- Takes one motor's drive into the innermost of three nested shafts in a robot's forearm, at 1.4:1.
- Datum: the wheel's rear face; distances run forward.
- Pinion: 50 teeth, module 2, 20°, face 0 to 12, centres 120 mm apart.
- Ball bearings: 20 × 32 × 7 at 15 to 22; 15 × 24 × 5 at 187 to 192. Lip seal 20 × 28 × 6 at 23 to 29.
- Between the bearings: inside a turning 21.5 mm bore.
- Output: a splined socket, module 0.6, 23 teeth, from 196.5 to 220.5; a 12 mm bore begins at 224.5.
- Four M5 screws on a 104 mm circle, in front of the wheel, are tightened through it.
- 25 N m peak, 2,470 rpm, oil bath. A 57:1 reducer follows.
- 1,200 a year.

The ratio and centres give 70 teeth of module 2, 144 mm over the tips. The shaft in front of it is mostly 17.5 mm thick, so turning both from bar would waste most of the metal. A forged blank avoids that and keeps wheel and shaft in one piece.

The 42CrMo4 is tempered before cutting and hobbed last, so no quench moves the teeth. That leaves about 0.2 mm of backlash. At 70 mm radius, and divided by the following 57:1, it is 0.05 mrad.

The shaft steps down from the 20 mm seat to 17.5, which runs 2 mm clear of the bore, then to the 15 mm seat with a circlip groove. The seal's track is hardened and the seats are ground. The seal's lip climbs onto its track from the front, where a plain 0.5 mm corner would start at 19 mm; a 20 mm seal needs 18 or less. That corner is therefore a taper from 18 to 20 mm, 2.5 mm long. The track keeps its full size up to 28.5, past the lip, which faces the oil at the wheel. A 12 mm neck gives the spline cutter room. It is the weakest section, at 16 × 25,000 / (π × 12³) = 74 MPa. Four 10 mm holes in the wheel admit the key.

The model, in CadQuery:

```python
"""Twist wheel; z runs forward, and the wheel's rear face, the brief's datum, lies at z = 41."""

import math
import cadquery as cq


def polar(radius, angle):
    return radius * math.cos(math.radians(angle)), radius * math.sin(math.radians(angle))


LEAD_IN = 0.5
TIGHT = 0.012
PRESSURE_ANGLE = 20
BACKLASH = 0.1  # off each tooth of the wheel and of its pinion; finish-hobbed instead of case-hardened and ground
SPLINE_PLAY = 0.04  # in modules, off a spline's teeth and again off its socket's; all splines stay soft
WRIST_MODULE = 2
WHEEL_TEETH = 70
RING_SHAFT, RING_GROOVE, RING_SLOT = 15, 14.3, 1.1
SPLINE_MODULE, SPLINE_TEETH = 0.6, 23
SEAL_LEAD = (18, 2.5)  # the taper over which the seal's lip climbs onto its track: diameter at the foot, length
KEY_HOLE = 10  # driven through holes in the three wheels


def half_tooth(module, count, radius, backlash):
    """Half the angle (radians) that an involute tooth covers at a radius."""
    pressure = math.radians(PRESSURE_ANGLE)
    here = math.acos(min(1, module * count / 2 * math.cos(pressure) / radius))
    return (math.pi * module / 2 - backlash) / (module * count) + math.tan(pressure) - pressure - math.tan(here) + here


def tooth_gaps(module, count, start, end, backlash):
    """Involute gaps round the z axis; a tooth stands on +x."""
    root, tip = module * (count / 2 - 1.25), module * (count / 2 + 1.1)
    radii = [root + (tip - root) * k / 5 for k in range(6)]
    flank = [(r, math.degrees(half_tooth(module, count, r, backlash))) for r in radii]
    right, left = [polar(r, a) for r, a in flank], [polar(r, 360 / count - a) for r, a in flank]
    gap = (
        cq.Workplane("XY", origin=(0, 0, start))
        .moveTo(*right[0])
        .spline(right[1:], includeCurrent=True)
        .lineTo(*polar(tip + module / 4, 180 / count))
        .lineTo(*left[-1])
        .spline(left[-2::-1], includeCurrent=True)
        .threePointArc(polar(root, 180 / count), right[0])
        .close()
        .extrude(end - start)
        .val()
    )
    gaps = [gap.rotate(cq.Vector(0, 0, 0), cq.Vector(0, 0, 1), 360 * k / count) for k in range(count)]
    return cq.Workplane(obj=cq.Compound.makeCompound(gaps))


wheel_r = WRIST_MODULE * (WHEEL_TEETH + 2) / 2
spline_r = SPLINE_MODULE * (SPLINE_TEETH + 2) / 2
track_r = (20 + TIGHT) / 2
seat_r = (15 + TIGHT) / 2

# The turned outline as (radius, z), with a lead-in on each proud corner
outline = [
    (0, 41),
    (wheel_r - LEAD_IN, 41),
    (wheel_r, 41 + LEAD_IN),
    (wheel_r, 53 - LEAD_IN),
    (wheel_r - LEAD_IN, 53),
    (23 / 2, 53),
    (23 / 2, 56 - LEAD_IN),
    (23 / 2 - LEAD_IN, 56),
    (track_r, 56),
    (track_r, 72 - SEAL_LEAD[1]),
    (SEAL_LEAD[0] / 2, 72),
    (17.5 / 2, 72),
    (17.5 / 2, 228 - LEAD_IN),
    (17.5 / 2 - LEAD_IN, 228),
    (seat_r, 228),
    (seat_r, 237 - LEAD_IN),
    (seat_r - LEAD_IN, 237),
    (12 / 2, 237),
    (12 / 2, 245),
    (spline_r - LEAD_IN, 245),
    (spline_r, 245 + LEAD_IN),
    (spline_r, 263 - LEAD_IN),
    (spline_r - LEAD_IN, 263),
    (0, 263),
]

circlip_groove = (
    cq.Workplane("XY", origin=(0, 0, 233))
    .circle((RING_SHAFT + 1) / 2)
    .circle(RING_GROOVE / 2)
    .extrude(RING_SLOT)
)

key_holes = (
    cq.Workplane("XY", origin=(0, 0, 41))
    .polarArray(104 / 2, 45, 360, 4)
    .circle(KEY_HOLE / 2)
    .extrude(12.5)
)

wheel = (
    cq.Workplane("XZ")
    .polyline(outline)
    .close()
    .revolve(360, (0, 0, 0), (0, 1, 0))
    .cut(circlip_groove)
    .cut(key_holes)
    .cut(tooth_gaps(WRIST_MODULE, WHEEL_TEETH, 41, 53, BACKLASH))
    .cut(tooth_gaps(SPLINE_MODULE, SPLINE_TEETH, 245, 263, SPLINE_PLAY * SPLINE_MODULE))
)

result = wheel
```
